Hollow motor shaft of a robot joint. z runs from the joint's centre toward its back; sizes in mm.
- Ball bearings 30 × 42 × 7: front at z −33.5 to −26.5, held both ways; rear at 9 to 16.
- Gear cam: bore 28, z −55.5 to −47, with one flat 13.57 from the axis that ends at z −50.2.
- Lip seals: on 30 at z −40 to −36; on 25 near z −57.5, which goes on blind.
- Motor rotor: bore 33.05, glued, z −17 to 5.
- Brake stack: washers with two flats 28.7 apart, between 30 mm circlips, z 21.2 to 25.9.
- Magnet ring: bore 30, set screw, ends at z 32.7.
- An 18 mm tube passes through at another speed; its bearing, 23 × 4, sits in the shaft's back end.
- 2 Nm, 3,030 rpm, 120 N of thrust either way.
- 12,000 a year.

Bearings, cam and seals all run on this one piece, so it is turned from 42CrMo4, milled for its flats, and ground on the journals, cam seat and nose. It is 92.8 mm long.

The 20 mm bore leaves 1 mm round the tube. The front bearing sits between a 33 mm shoulder and a snap ring groove, so thrust passes either way. Toward the back the shaft steps from a 34.6 mm stop to the 33 mm rotor seat and then to 30 mm, so rotor and rear bearing go on from behind.

The 25 mm nose starts with a 30° cone, 1 mm deep, which opens the lip of the seal that nobody can see. Two flats, 28.6 mm apart, run from the first circlip groove to the end. They key the brake's washers and give the magnet ring's set screw a seat. Over the end bearing, 2.8 mm of wall remains at the flats.

The part in FreeCAD (millimetres):

```python
"""Large shaft."""

import math

import FreeCAD as App
import Part
from FreeCAD import Vector

# gear unit
gear_seat = -26.5
spline_face = -60
spline_width = 10
# motor, shaft and bearings
stack = (-17, 5)
rotor_seat = 16.5
rotor_stop = 17.3
deck = 16
bore = 10
nose = 12.5
nose_lead = 1
cam_seat = 14
journal = 15
shoulder = 16.5
bearing = (21, 7)
seal = (18.5, 4)
# retaining rings (groove's radius, thickness, width)
clip = (14.3, 1.5, 3.5)
shaft_ring = (14.6, 1.5, 2.3)
# the bearing (6703) that steadies the cable tube in the shaft's end
steady = (8.5, 11.5, 4)
# brake: a disc spring is (outside, bore, thickness, free height)
star_above = 6
disc = (46.5, 30.5, 0.75, 1.85)

LONG_POST = 18
STAR_THICK = 1.2
WASHER_THICK = 0.8
WASHER_FLAT = 0.7
DISC_RISE = 0.2
GROOVE_PLAY = 0.1
SEAT_LIP = 1.5
LIP_LEAD_ANGLE = 30  # a cone on the shaft's nose opens the lip of the seal that goes on blind
JOURNAL_OVER = 0.005
CAM_OVER = 0.015
CAM_FLAT = 0.45
PRELOAD_ROOM = 1.5
RING_GAP = 1.3

spline_back = spline_face + spline_width
hub_top = spline_face + seal[1]
cam_back = spline_back + 3
front_bearing = gear_seat - bearing[1]
shaft_ring_at = front_bearing - shaft_ring[1]
rear_hub = deck + 3
rear_floor = rear_hub - SEAT_LIP
rear_bearing = rear_floor - PRELOAD_ROOM - bearing[1]
star = deck + star_above
springs = star + STAR_THICK + WASHER_THICK + disc[2] + DISC_RISE
clips = (star - WASHER_THICK - clip[1], springs + disc[2] + DISC_RISE)
grooves = (clips[0], clips[1] - GROOVE_PLAY)
board = deck + LONG_POST
shaft_end = board - RING_GAP
steady_at = shaft_end - steady[2]


def slope(angle):
    return math.tan(math.radians(angle))


def chamfered(corners):
    """The points of an outline whose corners are (r, z) or (r, z, chamfer)."""
    points = []
    for k, corner in enumerate(corners):
        here = Vector(corner[0], 0, corner[1])
        if len(corner) == 2:
            points.append(here)
            continue
        for other in (corners[k - 1], corners[(k + 1) % len(corners)]):
            along = Vector(other[0], 0, other[1]) - here
            along.normalize()
            points.append(here + along * corner[2])
    return points


def turned(corners):
    """A solid of revolution about z."""
    points = chamfered(corners)
    face = Part.Face(Part.makePolygon(points + points[:1]))
    return face.revolve(Vector(0, 0, 0), Vector(0, 0, 1), 360)


def ring(bore, r, height, z=0):
    return turned([(bore, z), (r, z), (r, z + height), (bore, z + height)])


def shaft_groove():
    return shaft_ring[0], shaft_ring_at, front_bearing + GROOVE_PLAY


def shaft_profile():
    start, end, front = spline_face - 0.1, shaft_end, front_bearing + bearing[1]
    journal_r, cam = journal + JOURNAL_OVER, cam_seat + CAM_OVER
    lead_in = [(nose - nose_lead, start), (nose, start + nose_lead / slope(LIP_LEAD_ANGLE))]
    return [(bore, start), *lead_in, (nose, hub_top + 0.5), (cam, hub_top + 0.5, 0.3), (cam, cam_back),
            (journal_r, cam_back, 0.2), (journal_r, front),
            (shoulder, front), (shoulder, front + 1.5), (rotor_stop, front + 1.5), (rotor_stop, stack[0]), (rotor_seat, stack[0]),
            (rotor_seat, rear_bearing, 0.3), (journal_r, rear_bearing), (journal_r, end, 0.3),
            (steady[1] - JOURNAL_OVER, end, 0.3), (steady[1] - JOURNAL_OVER, steady_at), (bore, steady_at)]


root, low, high = shaft_groove()
piece = turned(shaft_profile())
piece = piece.cut(ring(root, journal + 1, high - low, low))
for z in grooves:
    piece = piece.cut(ring(clip[0], journal + 1, clip[1] + GROOVE_PLAY, z))  # DIN 471 groove

flat = journal - WASHER_FLAT
for x in (flat, -flat - 3):
    piece = piece.cut(Part.makeBox(3, 2 * journal, board - grooves[0], Vector(x, -journal, grooves[0])))

piece = piece.cut(Part.makeBox(3, 2 * cam_seat, spline_back - spline_face + 1,
                               Vector(cam_seat - CAM_FLAT, -cam_seat, spline_face - 1)))

result = piece.removeSplitter()
Part.show(result)
```
